- Main cover of a sofa bed's folding backrest. The front is leaned on by day; the rear face is slept on at night.
- Datum: the covered backrest's lower edge. The pad is 648 mm high and 154 thick, with its long edges rounded to 12 mm. It is 2,000 mm long over two separate end panels, which are sewn to this cover.
- On the front, plywood lies behind the cloth from 21 to 261 mm up and takes staples. Above that is thin foam up to 569 mm, then a hard strip.
- Three hinges, 80 mm wide, are bolted to the plywood from 81 to 164 mm up. Stop blocks press from 24 to 54 mm.
- A black lining closes whatever strip stays open round the hinges.
- The shut seat stands 1 mm in front of the finished face.
- Yearly need: 1,500.

Nobody should lie on a seam, so the cover is a single width of grey velvet that goes right round the backrest. Both its long edges end on the front, low down, where they are out of sight once the seat is shut and plywood takes the staples.

The edges stop 160 mm apart, at 41 and 201 mm up. That leaves 40 mm below the hinges and 37 above, so the velvet is never trapped under a leaf or pulled into a knuckle. The lower edge has 20 mm on the plywood to staple to, the upper one 60.

Round the pad, less the opening, it takes about 1,427 mm of cloth by 2,000 mm. The cloth is 1 mm thick and lies flat, with no piping or fold on the front to rub on the seat. It is cut flat from the roll, sewn to the end panels and wrapped round.

The part in FreeCAD (millimetres):

```python
"""Backrest cover. One width of velvet, wrapped round; both its long edges are stapled to the hinge board.

Drawn lying on its front: x runs up from the backrest's lower edge, y along it, and z from the front to the rear face.
"""

import FreeCAD as App
import Part
from FreeCAD import Vector

CLOTH = 1  # velvet and black lining; the wadding is counted in the foam
HEM = 20
FELT = 3
BED_L = 2000
BACK_W, BACK_SPRINGS, BACK_FOAM = 650, 75, 25
BORDER, EDGE_R = 20, 12  # foam round the frame, and the cover's rounded edges
FRAME_T = 30
DECK_T = 6
BOARD_T = 9
SKIN_T = 3
INSET = CLOTH + BORDER
BACK_FRAME_Z = CLOTH + BOARD_T + SKIN_T
BACK_DECK_Z = BACK_FRAME_Z + FRAME_T
BACK_FOAM_Z = BACK_DECK_Z + DECK_T + 2 * FELT + BACK_SPRINGS
BACK_T = BACK_FOAM_Z + BACK_FOAM + CLOTH
LINING_X, LINING_W = INSET + HEM, 160  # black strip along the hinges


def backrest_block(inset):
    block = Part.makeBox(BACK_W - 2 * inset, BED_L, BACK_T - 2 * inset, Vector(inset, -BED_L / 2, inset))
    long_edges = [e for e in block.Edges if abs(e.tangentAt(e.FirstParameter).y) > 0.99]
    return block.makeFillet(EDGE_R + CLOTH - inset, long_edges)


lining = Part.makeBox(LINING_W, BED_L, 4 * CLOTH, Vector(LINING_X, -BED_L / 2, -2 * CLOTH))

cloth = backrest_block(0).cut(backrest_block(CLOTH)).cut(lining)

result = cloth
Part.show(result)
```
